Three electric heaters of a shrink tunnel hang on one steel plate, which closes a port in a hot-air pan. The plate's outer face needs insulating, so that the heaters' terminals stay out of the heat.

- The plate is 256 x 70 mm. All positions are from its middle.
- Six heater bushes stand on the long centre line at 38 mm pitch, the outer ones at ±95 mm. Their nuts are 21 mm across flats and are tightened with a socket of 28 mm outside diameter after the insulation is on.
- Four M4 screws with 8 mm heads, at ±120 and ±27 mm, must come out without disturbing it.
- Live terminals begin 22.5 mm in front of the plate.
- The insulation round the port leaves an opening of 262 x 76 mm. The plate shifts in it by about 1 mm as the pan warms.
- The pan holds air at 165 °C. Make 1,200 a year.

The pad covers the plate and leaves only the fasteners open. At 256 x 70 mm it has 3 mm of room all round in the opening, against a shift of about 1 mm. At 20 mm thick it stops 2.5 mm short of the live terminals.

Each bush gets a 30 mm hole, which passes the 28 mm socket. That leaves webs of only 8 mm between holes, so the material must hold an edge. Loose wool wouldn't; rigid ceramic fibre board can be routed to this shape and stands the heat. It must be of the body-soluble kind (AES, alkaline earth silicate), as the dust of refractory ceramic fibre (RCF) can cause cancer. Rout it under extraction and with a dust mask, and brush silicate cement over the pad to bind what dust is left.

The four screws sit near the corners. Rather than drill four more holes close to an edge, I cut each corner off by 25 x 25 mm. The cut passes 6.4 mm from the screw's axis, clear of its 4 mm head radius, and a screwdriver reaches it freely. The pad is cemented to the plate and comes out with the heaters.

The part in FreeCAD (millimetres):

```python
"""Bank insulation."""

import FreeCAD as App
import Part
from FreeCAD import Vector

SIDES = (-1, 1)
BOARD = 20
HEATER_SPAN = 38
HEATER_PITCH = 2 * HEATER_SPAN
BANK_BUSHES = [(k * HEATER_PITCH + s * HEATER_SPAN / 2, 0) for k in (-1, 0, 1) for s in SIDES]
BANK_PLATE = (256, 70)

BANK_PAD_HOLES, BANK_PAD_CORNER = {30: BANK_BUSHES}, 25  # room for a socket, and for the plate's screws

length, width = BANK_PLATE
pad = Part.makeBox(length, width, BOARD, Vector(-length / 2, -width / 2, 0))
pad = pad.makeChamfer(BANK_PAD_CORNER, [e for e in pad.Edges if e.BoundBox.ZLength > BOARD / 2])
for d, places in BANK_PAD_HOLES.items():
    pad = pad.cut([Part.makeCylinder(d / 2, BOARD, Vector(x, y, 0)) for x, y in places])

result = pad
Part.show(result)
```
